- Joins a tail arm to the flat rear wall of a tracked robot. The tail keeps the robot from tipping over backwards.
- Datum: axis of the arm, a 25.4 mm square 6061 tube that meets the plate squarely.
- A 4.76 mm gusset stands on top of the tube and meets the plate up to 68 mm above the axis.
- Wall: four M6 screws, 25 mm to each side, at 13 and 63 mm above the axis.
- Load: 490 N upward on the tail's rollers, 354 mm behind the plate.
- Room on the wall: 44 mm toward the battery hatch, 50 mm toward the hull's edge, 90 mm upward. Downward the flat wall ends 2 mm above the axis, where it bends under the hull; the plate may hang past it.
- Outdoors; 80 a year.

The rollers' load makes 490 × 0.354 = 173 N m. It presses the plate's top edge to the wall and pulls at the lower screws. That edge lies 72 mm above the tube's axis, so the lower pair works on a 59 mm lever and each screw carries about 1.5 kN.

Between screw and tube wall are 12.3 mm, which bends the plate by 18 N m. With 40 mm of its height working, 6.35 mm plate sees 67 MPa. At 4.76 mm it would see 120 MPa, about what 6061 still bears beside a weld. So it is 6.35 mm.

The plate is 68 mm wide and reaches from 17 mm below the axis to 72 mm above, which leaves space for the welds round tube and gusset. It is laser cut with its holes, welded to the arm and powder coated.

The part in OpenSCAD (millimetres):

```openscad
// Tail plate. y points up, and the arm's axis passes through x = 0, y = 100; the arm meets the face at z = 0, and the other face lies on the wall.

$fn = 96;

T6 = 6.35;
CLEARANCE = 6.6;  // M6
SIDES = [-1, 1];
TAIL_SCREWS = [for (side = SIDES, y = [113, 163]) [side * 25, y]];
TAIL_PLATE = [34, 83, 172];
radius = 6;
eps = 0.01;

module panel(x0, x1, y0, y1, radius = 2) {
    translate([x0 + radius, y0 + radius])
        offset(r = radius)
            square([x1 - x0 - 2 * radius, y1 - y0 - 2 * radius]);
}

module tail_plate() {
    half = TAIL_PLATE[0];
    low = TAIL_PLATE[1];
    top = TAIL_PLATE[2];

    difference() {
        linear_extrude(T6)
            panel(-half, half, low, top, radius);
        for (screw = TAIL_SCREWS)
            translate([screw[0], screw[1], -eps])
                cylinder(d = CLEARANCE, h = T6 + 2 * eps);
    }
}

tail_plate();
```
